A spinning weight in a chair's back has to be kept away from the foam round it. Please design the cover that goes over it, and that passes the vibration on to the foam.

The datum is the motor's front face, with distances forward. The motor sits in a plastic cup whose flat front is at 1.6 mm. The cup is 29.0 mm in diameter there, with a 0.5 mm edge radius, and widens rearward by 1° a side. Your part closes the cup and is carried by it. The weight sweeps an 11 mm radius from 4 to 8 mm, and the shaft also ends at 8 mm. It shakes with about 5 N.

The foam pocket's end face is at 11.5 mm, and your part must bear on it. The pocket is 32 mm across there and slightly wider to the rear. The sitter leans on the foam in front. Two go in each chair, so 40,000 a year.

A shallow round cap, injection moulded in ABS, closes the cup and gives the foam a broad face to be glued to. That face is at 11.5 mm, where the pocket ends, with a 2.5 mm outer radius so that no sharp edge works into the foam.

The roof is 1.6 mm thick, which leaves 1.9 mm above the weight and shaft. The side wall stands at least 2.3 mm clear of the weight's sweep.

At the rear, a step in the bore rests on the cup's front face and sets the height. Behind it the skirt laps 3 mm over the cup. Its bore is 29.06 mm at the step and widens by the same 1° a side, so the parts centre each other with 0.03 mm of radial room for glue.

The outside tapers from 31.9 mm at the rim to about 30.3 mm at the front. It slips into the pocket and leaves the mould freely.

The model, in OpenSCAD:

```openscad
// Motor cap.

$fn = 96;

CASE_D = 29;
CASE_WALL = 1.6;
CASE_TOP = 11.5;
CASE_LAP = 3;
CASE_DRAFT = tan(1);

r = CASE_D / 2 + 0.03;
rim = CASE_WALL - CASE_LAP;

// Arc points that round corner p between its neighbours a and b
function fillet(a, p, b, radius) =
    let (
        u = (a - p) / norm(a - p),
        v = (b - p) / norm(b - p),
        half = acos(u * v) / 2,
        centre = p + (u + v) / norm(u + v) * radius / sin(half),
        start = p + u * radius / tan(half) - centre,
        from = atan2(start[1], start[0]),
        sweep = sign(cross(-u, v)) * (180 - 2 * half),
        steps = ceil($fn / 4)
    )
    [for (i = [0 : steps])
        let (angle = from + sweep * i / steps)
        centre + radius * [cos(angle), sin(angle)]];

module profile() {
    inner_top = [0, CASE_TOP - CASE_WALL];
    inner_corner = [r - 1.2, CASE_TOP - CASE_WALL];
    inner_foot = [r - 1, CASE_WALL];
    outer_foot = [r + 1.4, rim];
    outer_corner = [r + 0.6, CASE_TOP];
    outer_top = [0, CASE_TOP];

    polygon([
        inner_top,
        each fillet(inner_top, inner_corner, inner_foot, 1),
        inner_foot,
        [r, CASE_WALL],
        [r + CASE_LAP * CASE_DRAFT, rim],
        outer_foot,
        each fillet(outer_foot, outer_corner, outer_top, 2.5),
        outer_top
    ]);
}

module cap() {
    rotate_extrude() profile();
}

cap();
```
